A plastic water tank, 206 mm wide and weighing 1.9 kg when full, has to stay on a flat metal shelf inside a robot that climbs walls. From the middle of the tank's width, the shelf has an M3 thread at 115 mm on either side and is flat only as far as 122 mm on one of them; a groove 16.6 mm wide runs across the tank's top, with its floor 69 mm above the shelf. Lengthwise, the groove's middle is 36 mm from the tank's, and the tank's flat underside ends 12 mm beyond it. When a safety rope stops a fall, the tank pulls away from the shelf with 170 N. It is damp in there, and 200 are needed a year.

A strip bent to a hat holds the tank down and, lying in the groove, also stops it sliding lengthwise. It is 16 mm wide for the 16.6 mm groove. Inside it measures 208 x 69 mm, so it bears on the groove's floor and leaves 1 mm beside the tank on each side.

I cut it by laser from 3 mm 5052-H32, which bends well and resists damp. The feet are the weak place, and they set the thickness. The tank pulls 36 mm to one side of the strap, so it tips on the end of its flat underside, 12 mm to the other side, and levers on the strap with up to 170 x 48 / 12 = 680 N. Each foot takes 340 N, and from the edge of the screw's head to the middle of the leg is 6.75 mm: 340 x 6.75 / (16 x 3² / 6) = 96 MPa, well below this sheet's yield of about 160. In 1.5 mm sheet, with an arm of 7.5 mm, it would be 340 x 7.5 / (16 x 1.5² / 6) = 425 MPa, and the feet would give way. The strap needs M3 x 6 screws, and its holes are drilled after bending, for they come within about 3 mm of the bends. The feet end 120 mm from the middle, still on the flat of the shelf. Their holes are 3.8 mm, which takes up the spread of bending and drilling.

The part in CadQuery (millimetres):

```python
"""Tank strap."""

import cadquery as cq

CLEAR = {2.5: 2.9, 3: 3.4, 4: 4.5, 5: 5.5, 6: 6.6}
SIDES = (1, -1)
TANK_Y = -33
TANK_HALF = 103
TANK_HEIGHT = 72
STRAP_T = 3  # in 1.5 the feet would yield when the rope stops a fall
STRAP_WIDTH = 16
STRAP_FOOT = 16
TANK_STRAP_X = 174
STRAP_GROOVE = 3
TANK_STRAP_SCREWS = [(TANK_STRAP_X, TANK_Y + s * (TANK_HALF + 12)) for s in SIDES]


def hat(leg_y, foot_y, height, thickness):
    """The section of a strip bent to a hat: its inside is 2 x leg_y wide and height high."""
    r, t = thickness, thickness
    return (
        cq.Workplane("YZ")
        .moveTo(0, height + t)
        .lineTo(leg_y - r, height + t)
        .tangentArcPoint((leg_y + t, height - r), relative=False)
        .lineTo(leg_y + t, t + r)
        .tangentArcPoint((leg_y + t + r, t), relative=False)
        .lineTo(foot_y, t)
        .lineTo(foot_y, 0)
        .lineTo(leg_y + t + r, 0)
        .tangentArcPoint((leg_y, t + r), relative=False)
        .lineTo(leg_y, height - r)
        .tangentArcPoint((leg_y - r, height), relative=False)
        .lineTo(0, height)
        .mirrorY()
    )


strap = hat(
    TANK_HALF + 1, TANK_HALF + 1 + STRAP_FOOT, TANK_HEIGHT - STRAP_GROOVE, STRAP_T
).extrude(STRAP_WIDTH / 2, both=True)

holes = (
    cq.Workplane("XY")
    .pushPoints([(0, y - TANK_Y) for _, y in TANK_STRAP_SCREWS])
    .circle((CLEAR[3] + 0.4) / 2)
    .extrude(STRAP_T)
)
strap = strap.cut(holes)  # drilled after bending

result = strap
```
